A robot's turntable carries an aluminium skirt that hides the gap above its fixed base. This part sits between turntable and skirt and sets the skirt's height.

- Datum: the turning axis and the turntable's flat underside.
- The underside offers a machined land from 173 to 200 mm radius, with six M6 threads on a 374 mm circle, the first at 15°.
- The skirt is a ring of 396 mm outside, 350 mm inside and 20 mm thick, with holes on the same circle. It weighs about 1.5 kg.
- The fixed ledge lies 40 mm below the underside. The skirt must clear it by 8 to 12 mm.
- Stay within the turntable's 400 mm diameter.
- Coolant mist reaches it.
- 400 a year.

The stack under the turntable settles the thickness: 40 mm of height, less 20 mm of skirt and about 10 mm of air, leaves 10 mm. The only loads are the screws' clamping and 1.5 kg of skirt, so mild steel plate is enough, zinc plated against the mist.

The ring is cut by laser to 392 mm outside and 350 mm inside. The inner edge, at 175 mm radius, matches the skirt's and lies just outside the start of the land. The outer edge stands 4 mm inside the turntable's.

Six 6.6 mm holes on the 374 mm circle are drilled in a jig, so they line up with the threads above and the skirt below. They leave 5.7 mm of metal outside and 8.7 mm inside. Both faces stay as rolled, since the ring only spaces and does not locate a bearing.

The model, in build123d:

```python
"""Index ring. Its lower face, towards the skirt, is at z = 0; the turntable's underside meets its upper face at z = 10."""

import math
from typing import NamedTuple
from build123d import *

LEAD_IN = 0.5
PITCH = {3: 0.5, 4: 0.7, 5: 0.8, 6: 1, 8: 1.25, 10: 1.5, 12: 1.75, 16: 2, 20: 2.5}
CLEAR = {3: 3.4, 4: 4.5, 5: 5.5, 6: 6.6, 8: 9, 10: 11, 12: 13.5, 20: 22}
WAY = {"+X": (1, 0, 0), "-X": (-1, 0, 0), "+Y": (0, 1, 0), "-Y": (0, -1, 0), "+Z": (0, 0, 1), "-Z": (0, 0, -1)}
DOWN = (Align.CENTER, Align.CENTER, Align.MAX)
MIDDLE = ((0, 0),)


def at(side, level, u=0, v=0, turn=0):
    """A place on the face at that level which looks to that side; u and v are its other two coordinates."""
    point = [u, v]
    point.insert("XYZ".index(side[1]), level)
    return Location(Plane(point, x_dir=WAY["+Y" if side[1] == "X" else "+X"], z_dir=WAY[side])) * Rot(0, 0, turn)


def polar(r, angle, centre=(0, 0)):
    return centre[0] + r * math.cos(math.radians(angle)), centre[1] + r * math.sin(math.radians(angle))


def ring(pcd, count, start=0, centre=(0, 0)):
    return tuple(polar(pcd / 2, start + 360 * k / count, centre) for k in range(count))


class Cut(NamedTuple):
    """A machined feature, from the face at level into the metal.
    drill, tap, ream: holes. sink: a counterbore. face: an open flat. recess: a flat with a wall. seat: a recess that fits, with a lead-in.
    spigot: d is left standing. back: a flat behind a bore, or a groove in it. slot: d wide, from the first spot to the second.
    arc: a slot that runs the short way about the origin. rebate: a slot that is open at its ends and on one side. rim: a chamfer round the outside of d."""
    kind: str
    side: str
    level: float
    d: float
    depth: float
    spots: tuple = MIDDLE
    through: bool = False


INDEX_RING, SKIRT_RING, RING_SCREWS = (392, 350, 10), (396, 350, 20), ring(374, 6, 15)


def disc(d, spots=MIDDLE):
    with BuildSketch() as sketch:
        with Locations(*spots):
            Circle(d / 2)
    return sketch.sketch


def oval(d, start, end):
    middle = (Vector(start) + Vector(end)) / 2
    with BuildSketch() as sketch:
        SlotCenterPoint(middle, end, d)
    return sketch.sketch


def kidney(d, start, end):
    """A slot on the short arc about the origin."""
    with BuildSketch() as sketch:
        SlotArc(Edge.make_three_point_arc(start, (Vector(start) + Vector(end)).normalized() * Vector(start).length, end), d)
    return sketch.sketch


def tap_drill_depth(cut):
    return cut.depth + 3 * PITCH[cut.d]


def ream_drill(d):
    return round(d - (0.2 if d < 13 else 0.5), 1)


def machined(cuts):
    """The metal that the cuts take away, one list of solids for each."""
    for cut in cuts:
        if cut.kind in ("slot", "rebate", "arc"):
            ends = ((at(cut.side, 0).inverse() * at(cut.side, 0, *spot)).position for spot in cut.spots)
            with BuildPart(mode=Mode.PRIVATE) as tool:
                extrude((kidney if cut.kind == "arc" else oval)(cut.d, *ends), cut.depth, dir=WAY["-Z"])
            yield [at(cut.side, cut.level) * tool.part.solid()]
            continue
        with BuildPart(mode=Mode.PRIVATE) as tool:
            Cylinder(cut.d / 2 + {"spigot": 8, "rim": 1}.get(cut.kind, 0), cut.depth + (cut.kind == "rim"), align=DOWN)
            if cut.kind == "rim":
                Cone(cut.d / 2 + 2, cut.d / 2 - cut.depth, cut.depth + 2, align=DOWN, mode=Mode.SUBTRACT)
            if cut.kind == "spigot":
                Cylinder(cut.d / 2, cut.depth, align=DOWN, mode=Mode.SUBTRACT)
            if cut.kind == "seat":
                Cone(cut.d / 2 - LEAD_IN, cut.d / 2 + LEAD_IN, 2 * LEAD_IN, align=DOWN)
            if cut.kind == "tap" and not cut.through:
                Cylinder((cut.d - PITCH[cut.d]) / 2, tap_drill_depth(cut), align=DOWN)
            if cut.kind == "ream" and not cut.through:
                Cylinder(ream_drill(cut.d) / 2, cut.depth + 1, align=DOWN)
        yield [at(cut.side, cut.level, *spot) * tool.part.solid() for spot in cut.spots]


def plate(plan, thickness, *holes):
    """A flat piece on z = 0; holes are pairs of diameter and spots."""
    with BuildPart() as piece:
        extrude(plan, thickness)
        for d, spots in holes:
            extrude(disc(d, spots), thickness, mode=Mode.SUBTRACT)
    return piece.part


INDEX_RING_CUTS, SKIRT_RING_CUTS = ([Cut("drill", "+Z", t, CLEAR[6], t, RING_SCREWS, True)] for t in (INDEX_RING[2], SKIRT_RING[2]))
blank = plate(disc(INDEX_RING[0]), INDEX_RING[2], (INDEX_RING[1], MIDDLE))
cuts = INDEX_RING_CUTS

with BuildPart() as piece:
    add(blank)
    for solids in machined(cuts):
        add(solids, mode=Mode.SUBTRACT)

result = piece.part
```
